A lifting deck is driven by one actuator, whose rod ends in a steel fork. This part joins the fork to the deck. The datum is the deck's underside, on the actuator's axis.

- Deck: 4 mm steel, with two 6.6 mm holes at x = ±22. Screws can be reached only from above.
- Fork: its back lies 6 mm below the datum. It is 24 mm deep, and 27 mm wide along x over its bends, of which the middle 15 is flat.
- Two deck ribs run along x, 44 mm apart face to face.
- The actuator pushes or, if the deck jams, pulls with up to 1,600 N.
- The fork is pinned to the rod before the deck is lowered on.
- 100 a year.

With access only from above, the threads must be in this part. I laser-cut a 56 x 24 mm plate from 6 mm steel, which fills the gap exactly, weld the fork under it and tap two M6 holes through. An M6 x 10 screw through the 4 mm deck then uses the full 6 mm of thread.

Pushing only squeezes the plate. Pulling bends it: 800 N a screw, at most 14.5 mm from the flat of the fork's back, on a section of 24 × 6² / 6 = 144 mm³, gives 81 MPa. S235 yields at 235.

The plate is as deep as the fork, so it sits between the ribs with 10 mm on each side. It runs 6 mm past the hole centres, and the corners are rounded to 3 mm.

CAD program (CadQuery, mm):

```python
"""Clevis foot. z = 0 is its underside, on the fork's back; the brief's datum, the deck's underside, is at z = 6."""

import cadquery as cq

SIDES = (1, -1)


def both(*points):
    """Each point and its twin on the other side of the middle."""
    return [(s * a, b) for a, b in points for s in SIDES]


DECK_Z = 382
LIFT = 32
JACK_Z = 170
JACK_SHUT = 156
CLEVIS_W = 24
CLEVIS_PIN = 18
JACK_TOP = JACK_Z + JACK_SHUT + LIFT
CLEVIS_FOOT, CLEVIS_FIX = (56, CLEVIS_W, DECK_Z - JACK_TOP - CLEVIS_PIN), both((22, 0))  # screwed to the deck from above


def slab(w, l, h, r):
    return cq.Workplane("XY").rect(w, l).extrude(h).edges("|Z").fillet(r)


def make_clevis_foot():
    return (
        slab(*CLEVIS_FOOT, 3)
        .faces(">Z")
        .workplane(origin=(0, 0, 0))
        .pushPoints(CLEVIS_FIX)
        .hole(6)
    )


result = make_clevis_foot()
```
